A hobby servo turns one axis of a flying camera mount through a pair of gears. Design the small gear on the servo. Heights are from the face of the plate that holds the servo, toward the gears.

- Mating gear: acetal, 40 teeth, module 0.8, 20 degree pressure angle, teeth from 7.5 to 11.5 mm. Centres 28 mm apart.
- Servo output: 25-tooth spline, 5.9 mm across, from 5 to 8.5 mm, with an M2.5 thread in its end. The fixed servo case reaches up to 5 mm.
- A moving plate may pass at 16 mm.
- Stall torque 0.35 N m, speed 500 degrees a second, in both directions.
- It runs dry, outdoors, in dust.
- 6,000 a year.

Centres of 28 mm and a 40-tooth gear fix this one at 30 teeth, 24 mm on the pitch circle. At stall the teeth carry 0.35 / 0.012 = 29 N. Over 4 mm of width that is about 25 MPa at the tooth root, which PA6 bears. Nylon also runs dry against acetal, and moulding forms teeth and spline in one shot.

The teeth are 0.07 mm thin for running play. A boss reaches down to 5.5 mm, so 3 mm of spline is engaged and 0.5 mm remains above the servo's case.

A web 1.2 mm thick closes the spline's end, with a 2.7 mm hole for an M2.5 screw. The upper face is recessed 1.8 mm inside the rim. This hides the screw's head and keeps the walls near 2 mm, so that the rim cools round.

CAD program (CadQuery, mm):

```python
"""Pinion."""

import math
import cadquery as cq

DRAFT = 0.6  # of moulded walls
CLEAR_M25 = 2.7
MODULE = 0.8
PINION_TEETH = 30
BACKLASH = 0.07
FACE_FROM, FACE_TO, HUB_D = 7.5, 11.5, 8.6
SPLINE_D, SPLINE_TEETH, SPLINE_FROM, SPLINE_TO, PINION_WEB = 5.9, 25, 5, 8.5, 1.2  # the standard 25-tooth servo spline


def polar(radius, angle):
    return radius * math.cos(math.radians(angle)), radius * math.sin(math.radians(angle))


def post(d, z0, z1):
    """A cylinder from z0 to z1."""
    return cq.Workplane("XY", origin=(0, 0, z0)).circle(d / 2).extrude(z1 - z0)


def gear_outline(plane, teeth, first):
    """Involute teeth at 20 degrees; first: where the first tooth stands, in pitches from +x."""
    pitch_r = MODULE * teeth / 2
    base, root, tip = pitch_r * math.cos(math.radians(20)), pitch_r - 1.25 * MODULE, pitch_r + MODULE
    involute = lambda r: math.degrees(math.tan(a := math.acos(min(base / r, 1))) - a)
    half = lambda r: 90 / teeth - math.degrees(BACKLASH / 2 / pitch_r) + involute(pitch_r) - involute(r)
    radii = (root, pitch_r - 0.1, tip)
    outline = plane
    for k in range(teeth):
        at = (k + first) * 360 / teeth
        up, down = [polar(r, at - half(r)) for r in radii], [polar(r, at + half(r)) for r in radii[::-1]]
        outline = outline.lineTo(*up[0]) if k else outline.moveTo(*up[0])
        outline = outline.threePointArc(*up[1:]).lineTo(*down[0]).threePointArc(*down[1:])
    return outline.close()


def toothed_rim(teeth, first):
    """Teeth, rim and web, open toward +z."""
    rim = gear_outline(cq.Workplane("XY", origin=(0, 0, FACE_FROM)), teeth, first).extrude(FACE_TO - FACE_FROM)
    room = MODULE * (teeth - 2.5) - 3.4
    return rim.cut(post(room, SPLINE_TO + PINION_WEB, FACE_TO))


def spline(d):
    return [polar(d / 2 - 0.3 * (k % 2), 180 * k / SPLINE_TEETH) for k in range(2 * SPLINE_TEETH)]


# the hub narrows downward from the web
hub = (
    cq.Workplane("YX", origin=(0, 0, FACE_FROM))
    .circle((HUB_D + 0.6) / 2)
    .extrude(FACE_FROM - SPLINE_FROM - 0.5, taper=DRAFT)
)
socket = cq.Workplane("XY").polyline(spline(SPLINE_D + 0.02)).close().extrude(SPLINE_TO)

result = (
    toothed_rim(PINION_TEETH, 0)
    .union(hub)
    .cut(socket)
    .cut(post(CLEAR_M25, 0, FACE_TO))
)
```
